Design the mount that holds one finger's servo in a prosthetic hand and carries the finger's two fixed pivots.

Datum: under the servo's output axis; x to the fingertip, y to the thumb, z up.
- Servo: case 22.8 x 12.2 mm, from x = -6.1 to 16.7, reaching 15.9 mm below its ears. Ears rest at z = 19 and reach from x = -10.85 to 21.45, with holes at x = -8.6 and 19.2. Its lead, three 1.2 mm wires side by side, leaves backward at z = 7.1 and is fixed to it.
- Behind, at x = -13, a rail with M2 clearance holes at y = ±3.8, z = 15.5.
- Below, a palm land at z = 2.3, back from x = -8.2, with an M2 clearance hole at (-10.3, -4.5). In front of the land the palm goes on at z = 0.6, as far as x = -6.
- Knuckle axis at x = 28.5, z = 27.5, on a 2 mm ground pin; the finger's fork leaves y = -0.05 to 4.65 free.
- A 2.5 mm coupler pivots on an M2 screw at x = 27, z = 17, between y = -2.55 and -0.05.
- The servo's link loads the knuckle with up to 41 N along x.
- Neighbours repeat every 14 mm. Ten a year.

The lead is fixed to the servo, so the servo cannot drop in from above past a closed wall. I leave both sides of the bay open: the servo slides in sideways, and its lead follows in a 3 mm slot that is open on the same side. The slot stops at y = -2.2, which leaves solid material for the palm screw.

The bay has 0.3 mm at each end of the case and lead-in chamfers. The body is 13.8 mm wide, which leaves 0.2 mm to a neighbour.

Two lugs stand in front. The low one and the tall one hold the coupler's screw on both sides, with 0.3 mm of play each. The tall one, 4.1 mm thick, also takes the knuckle pin in a hole reamed to 1.99 mm for a press fit. Where it leaves the body, at z = 19, 41 N × 8.5 mm / 48.4 mm³ gives 7.2 MPa, well below the 25 MPa or so that printed PLA bears across its layers.

It is PLA, printed floor down, so that the lugs' faces stand upright. The raised foot, the lead slot's roof and the lugs' undersides need support. All M2 screws form their thread in 1.7 mm pilots.

The model, in build123d:

```python
"""Ring cradle."""

import cmath
import math
from build123d import *

X, Y, Z = Vector(1, 0, 0), Vector(0, 1, 0), Vector(0, 0, 1)
UP = (Align.CENTER, Align.CENTER, Align.MIN)
PILOT = 1.7  # an M2 screw forms its own thread in this; in both lugs of a fork, so that it cannot pinch the link
PIN_TIGHT = 1.99
LEAD_IN = 0.5
SERVO_L = 22.8
SERVO_NOSE = 6.1
EAR_PITCH = 27.8
SERVO_MID = SERVO_L / 2 - SERVO_NOSE
EAR_HOLES = (SERVO_MID - EAR_PITCH / 2, SERVO_MID + EAR_PITCH / 2)
BAY = (-SERVO_NOSE - 0.3, SERVO_L - SERVO_NOSE + 0.3)
SERVO_PITCH, FINGER_PITCH, FINGER_SHIFT = 14, 15.7, 1.2
CRADLE_W, CRADLE_REAR, CRADLE_FRONT, CRADLE_FLOOR, SEAT = 13.8, -13, 23, (0.9, 2.9), 19
RAIL_SCREW_Y = 3.8
RAIL_SCREW_Z = 15.5
NEAR = (-6.1, -3.2)
KEEL = (-0.1, 4)
JAMB = -2.2
LEAD_SLOT = (5.6, 8.6)
FOOT_END, FOOT_SCREW = -7.9, (-10.3, -4.5)  # three cradles stand on the palm's heel
KNUCKLE = (28.5, 27.5)
COUPLER_ROOT = (27, 17)
LUG = 2.9
SIDE = [(k - 1.5) * (FINGER_PITCH - SERVO_PITCH) + FINGER_SHIFT for k in (0, 1, 2, 3, 1)]  # finger beside its servo
RAIL_FOOT = 2.3


def outline(spots):
    """The face inside a string drawn anticlockwise round circles (u, v, r); r = 0 is a corner, r < 0 a hollow."""
    spots = [(complex(u, v), r) for u, v, r in spots]
    normals = []
    for (a, ra), (b, rb) in zip(spots, spots[1:] + spots[:1]):
        k = (ra - rb) / abs(b - a)
        normals.append((b - a) / abs(b - a) * complex(k, -math.sqrt(1 - k * k)))
    edges, point = [], lambda c: (c.real, c.imag)
    for k, (c, r) in enumerate(spots):
        (after, ra), come, go = spots[(k + 1) % len(spots)], normals[k - 1], normals[k]
        if r:
            sweep = cmath.phase(go / come) % math.copysign(math.tau, r)
            edges.append(Edge.make_three_point_arc(*(point(c + r * n) for n in (come, come * cmath.rect(1, sweep / 2), go))))
        edges.append(Edge.make_line(point(c + r * go), point(after + ra * go)))
    return Face(Wire(edges))


def layer(spots, lane, mode=Mode.ADD):
    """An outline in (x, z), between two values of y."""
    extrude(Plane.XZ.offset(-lane[0]) * outline(spots), lane[1] - lane[0], dir=Y, mode=mode)


def cross_layer(spots, lane, at=Location(), mode=Mode.ADD):
    """An outline in (y, z), between two values of x."""
    extrude(at * (Plane.YZ.offset(lane[0]) * outline(spots)), lane[1] - lane[0], dir=Plane(at).x_dir, mode=mode)


def facing(point, way):
    return Plane(Vector(point), z_dir=Vector(way)).location


def rod(start, along, d, length, mode=Mode.ADD):
    with Locations(facing(start, along)):
        Cylinder(d / 2, length, align=UP, mode=mode)


def drill(holes):
    for hole in holes:
        rod(*hole, mode=Mode.SUBTRACT)


def cross_hole(pin, d, start, end):
    """A hole along y on a pin (x, z)."""
    return (pin[0], start, pin[1]), Y * math.copysign(1, end - start), d, abs(end - start)


def long_hole(pin, d, start, end):
    """A hole along x on a pin (y, z)."""
    return (start, *pin), X * math.copysign(1, end - start), d, abs(end - start)


def cradle_holes(side, footed=False):
    return [*[((x, 0, SEAT), -Z, PILOT, 6.6) for x in EAR_HOLES],
            *[long_hole((y, RAIL_SCREW_Z), PILOT, CRADLE_REAR, CRADLE_REAR + 5) for y in (-RAIL_SCREW_Y, RAIL_SCREW_Y)],
            cross_hole(COUPLER_ROOT, PILOT, side + NEAR[0], side + KEEL[1]), cross_hole(KNUCKLE, PIN_TIGHT, side + KEEL[1], side + KEEL[0]),
            *[((*FOOT_SCREW, RAIL_FOOT), Z, PILOT, 7.5)] * footed]


side = SIDE[1]
footed = True

beside = lambda lane: (lane[0] + side, lane[1] + side)
foot = [(CRADLE_REAR, RAIL_FOOT, 0), (FOOT_END, RAIL_FOOT, 0), (FOOT_END, CRADLE_FLOOR[0], 0)] if footed else [(CRADLE_REAR, 4, 0), (-6.5, CRADLE_FLOOR[0], 0)]
with BuildPart() as part:
    layer([(CRADLE_REAR, SEAT, 0), *foot, (CRADLE_FRONT, CRADLE_FLOOR[0], 0), (CRADLE_FRONT, SEAT, 0),
           (BAY[1] + LEAD_IN, SEAT, 0), (BAY[1], SEAT - LEAD_IN, 0), (BAY[1], CRADLE_FLOOR[1], 0),
           (BAY[0], CRADLE_FLOOR[1], 0), (BAY[0], SEAT - LEAD_IN, 0), (BAY[0] - LEAD_IN, SEAT, 0)], (-CRADLE_W / 2, CRADLE_W / 2))
    cross_layer([(JAMB, LEAD_SLOT[0], 0), (CRADLE_W, LEAD_SLOT[0], 0), (CRADLE_W, LEAD_SLOT[1], 0), (JAMB, LEAD_SLOT[1], 0)], (CRADLE_REAR, 0), mode=Mode.SUBTRACT)
    for edge, s in zip(BAY, (-1, 1)):  # lead-ins on the side where the servo enters
        mouth = [(edge, CRADLE_W / 2 - LEAD_IN, 0), (edge + s * LEAD_IN, CRADLE_W / 2, 0), (edge, CRADLE_W / 2, 0)]
        extrude(Pos(Z=SEAT) * outline(mouth[::s]), SEAT - CRADLE_FLOOR[1], dir=-Z, mode=Mode.SUBTRACT)
    layer([(21.8, 9.5, 0), (*COUPLER_ROOT, LUG), (21.8, SEAT, 0)], beside(NEAR))
    layer([(21.8, 8, 0), (*COUPLER_ROOT, LUG), (*KNUCKLE, LUG), (21.8, 21, 0)], beside(KEEL))
    drill(cradle_holes(side, footed))

result = part.part
```
